Design the axle on which one wheel of a push-along toy car turns. There is one for each of the four wheels, 800,000 a year in all. Measure outward from the face of the plastic boss that holds it.

- The boss is 5 mm across and has a blind hole, 1.97 mm in diameter and 7.1 mm deep.
- The wheel's hub is 8.5 mm long with a 2.2 mm bore. It needs 0.4 mm of end play in total.
- At its outer end the hub has a shallow recess 4.5 mm across.
- The wheel's load, up to 50 N, acts 3.8 mm from the boss.
- The axle must stay in for the toy's life, and a child must not be able to take the wheel off.
- Its outer end is in plain view and within reach of fingers.

The length follows from the stack: 7.1 mm in the boss, 8.5 mm of hub and 0.4 mm of play make 16 mm under the head. The tip bottoms in the blind hole, so the press cannot clamp the wheel.

At 50 N the shank sees 190 N mm at the boss. A 2 mm section has a modulus of 0.785 mm³, hence 242 MPa, which drawn low-carbon wire still stands.

The head is 4 mm across, so it overlaps the bore by 0.9 mm all round and still fits the recess. Its edge is rounded by 0.4 mm for small fingers, and it has a shallow dimple.

At 800,000 a year I head the pins from wire, which wastes almost nothing. The tip is tapered to find its hole. A knurl there, drawn plain, bites into the plastic, and nickel plating keeps the visible end bright.

The model, in CadQuery:

```python
"""Wheel pin. z points outward from the underside of the head, which lies 8.9 mm outside the boss's face."""

import cadquery as cq

PIN_D = 2
WHEEL_PIN = 16
WHEEL_PIN_HEAD = 4
PIN_HEAD_H = 0.9
DIMPLE_D, DIMPLE = 2.2, 0.15                    # in the head of a wheel's pin


def pin(length, head):
    """A headed pin; its shank points to -z."""
    # The knurl that holds it in its hole is drawn plain
    return (
        cq.Workplane("XZ")
        .polyline([(0, -length), (PIN_D / 2 - 0.25, -length), (PIN_D / 2, 0.5 - length), (PIN_D / 2, 0), (head / 2, 0), (head / 2, PIN_HEAD_H), (0, PIN_HEAD_H)])
        .close()
        .revolve(360, (0, 0), (0, 1))
        .faces(">Z").edges("%CIRCLE").fillet(0.4)
    )


dimple = (
    cq.Workplane("XZ")
    .polyline([(0, PIN_HEAD_H), (DIMPLE_D / 2, PIN_HEAD_H), (DIMPLE_D / 2 - DIMPLE, PIN_HEAD_H - DIMPLE), (0, PIN_HEAD_H - DIMPLE)])
    .close()
    .revolve(360, (0, 0), (0, 1))
)

result = pin(WHEEL_PIN, WHEEL_PIN_HEAD).cut(dimple)
```
